Two hydraulic cylinders raise a robot's digging head. Each rod end is pinned between a pair of lugs on the head's curved steel hood. Design the lug; all four are alike.

- Datum: the auger's axis, u rearward and v up.
- Pin: 16 mm, at u = 110, v = 124.
- Hood surface: a 112 mm radius about u = 28, v = 10, which runs into a flat top at v = 122.
- The lugs of a pair stand 26 mm apart.
- Each cylinder pulls with 8.8 kN, rearward and 46° to 55° above u.
- When the cylinder is shut, its 44 mm wide end comes within 24 mm of the pin's axis.
- Wet, dirty, painted with the head.
- 240 a year.

The cylinder's end is wider than the gap between the lugs, so it closes on their rims. That fixes the eye: a 21 mm radius leaves 3 mm when the piston bottoms.

Half the pull, 4.4 kN, comes on each lug. With 10 mm plate the section beside the hole is (42 - 16) × 10 = 260 mm², which gives 17 MPa, and the pin's bearing pressure is 28 MPa. S235 is ample, and it welds to the hood without trouble.

The thin hood is the weaker partner. The lug therefore widens from the eye to a root about 110 mm long that follows the hood's curve and spreads the pull.

It is laser-cut flat. The pin's hole is drilled and reamed after welding, in line through the lugs, because heat would move holes finished beforehand.

CAD program (CadQuery, mm):

```python
"""Head lug."""

from math import acos, atan2, cos, degrees, hypot, radians, sin
import cadquery as cq

HOOD_BACK, HOOD_TOP, HOOD_R = 140, 122, 112
EAR_T = 10
PIN_D = 16
LUG_AT = (110, 124)
LUG_R = 21  # 3 short of the gland when the piston bottoms


def polar(r, angle):
    return r * cos(radians(angle)), r * sin(radians(angle))


def touch(centre, radius, point, way):
    """Where a line from the point touches the circle."""
    dx, dy = point[0] - centre[0], point[1] - centre[1]
    x, y = polar(radius, degrees(atan2(dy, dx) + way * acos(radius / hypot(dx, dy))))
    return centre[0] + x, centre[1] + y


def eye_outline(centre, radius, *points):
    """A plate that runs counter-clockwise through the points and ends in a round about the centre."""
    start, end = touch(centre, radius, points[0], -1), touch(centre, radius, points[-1], 1)
    return (
        cq.Workplane("XY")
        .polyline([start, *points, end])
        .tangentArcPoint(start, relative=False)
        .close()
    )


# the hood's rounded top back corner, which the lug sits on
hood = (
    cq.Workplane("XY")
    .center(HOOD_BACK - HOOD_R, HOOD_TOP - HOOD_R)
    .circle(HOOD_R)
    .extrude(EAR_T)
)

result = (
    eye_outline(LUG_AT, LUG_R, (40, 118), (60, 50), (130, 50))
    .moveTo(*LUG_AT)
    .circle(PIN_D / 2)
    .extrude(EAR_T)
    .cut(hood)
)
```
